This lever head joins a pump handle to its plunger. Datum: the plunger's pin, with the handle to the front.

- Plunger: 18 mm head, 8 mm pin, pushing up with 5.4 kN.
- Two links run outside the lever, 32.2 mm apart, on an 8 mm pin 30 mm behind the datum.
- Handle: a tube of 20.6 mm, pushed with up to 420 N, 428 mm in front. It must be removable.
- The lever swings 40 degrees, from 2 to 42 degrees with its rear end down, while the plunger's pin rises 18.5 mm. It must then stop against a fixed steel lug.
- The lug is 31.75 mm wide. Its top is 18.8 mm below the pin's lowest position and reaches from 19.5 to 49.5 mm behind it. A screw head, 13 mm across and 8 mm high, stands on it 41 mm behind.
- Oily, damp workshops; 2,000 a year.

I mill the head from 31.75 mm square C45 bar, which fits between the links with 0.25 mm on each side. A slot 18.5 mm wide takes the plunger's head and leaves two cheeks of 6.6 mm. At the plunger's pin they carry 420 × 428 = 180 N m, about 82 MPa with the pin hole taken off.

The slot runs right out through the rear end, so the two prongs pass on either side of the lug's screw head when the lever is up. Their undersides are bevelled so that the rear corners, 50 mm behind the pin, land on the lug just as the swing reaches 40 degrees. That ends the stroke without another part.

At the front the bar is turned to a 30 mm nose and bored 21 mm, 48 mm deep, for the handle. An M5 set screw from below holds the tube. The slot's inner corners have a 6.5 mm radius for the cutter. Both pivots are reamed in one set-up to keep them parallel. The part is tumbled and blackened.

The part in FreeCAD (millimetres):

```python
"""Socket."""

import FreeCAD as App
import Part
from FreeCAD import Vector
from math import acos, atan2, cos, degrees, hypot, radians, sin, sqrt, tan

plunger_pin_z = 19
nut_h = 22
socket_w, socket_front, socket_nose, socket_nose_d, socket_bore, socket_bore_l = 31.75, 72, 24, 30, 21, 48
fork_w, fork_front, fork_r, crank, tail_l, socket_screw_y = 18.5, 15, 6.5, 30, 20, -60
link_l = 27
pivot_d = 8
lug_y = 28
lug_h = 22.225
lug_pin_z = 13
swing = 40
rise = nut_h + plunger_pin_z - lug_pin_z
rest = degrees(atan2(rise, lug_y) - acos((crank**2 + lug_y**2 + rise**2 - link_l**2) / (2 * crank * hypot(lug_y, rise))))
raised = radians(rest + swing)
link_up = sqrt(link_l**2 - (crank * cos(raised) - lug_y) ** 2)
tail_h = (lug_pin_z + link_up - lug_h - tail_l * sin(raised)) / cos(raised)

half, nose = socket_w / 2, socket_nose - socket_front

profile = [(nose, -half), (crank, -half), (crank + tail_l, -tail_h), (crank + tail_l, half), (nose, half), (nose, -half)]
body = Part.Face(Part.makePolygon([Vector(-half, y, z) for y, z in profile])).extrude(Vector(socket_w, 0, 0))
pivots = [Part.makeCylinder(pivot_d / 2, socket_w, Vector(-half, y, 0), Vector(1, 0, 0)) for y in (0, crank)]
spigot = Part.makeCylinder(socket_nose_d / 2, socket_nose, Vector(0, nose, 0), Vector(0, -1, 0))

fork = Part.makeBox(fork_w, socket_front + crank, socket_w, Vector(-fork_w / 2, -fork_front, -half))
upright = [e for e in fork.Edges if abs(e.tangentAt(e.FirstParameter).z) > 0.9]
fork = fork.makeFillet(fork_r, upright)

# The bore ends in the drill's point of 140 degrees
bore_end = socket_bore_l - socket_front
bore = Part.makeCylinder(socket_bore / 2, socket_bore_l, Vector(0, -socket_front, 0), Vector(0, 1, 0))
point = Part.makeCone(socket_bore / 2, 0, socket_bore / 2 / tan(radians(140 / 2)), Vector(0, bore_end, 0), Vector(0, 1, 0))
bore = bore.fuse(point)

# M5 for the handle's set screw
screw = Part.makeCylinder(5 / 2, 10, Vector(0, socket_screw_y, -half))

result = body.fuse(spigot)
for tool in pivots + [fork, bore, screw]:
    result = result.cut(tool)
result = result.removeSplitter()
Part.show(result)
```
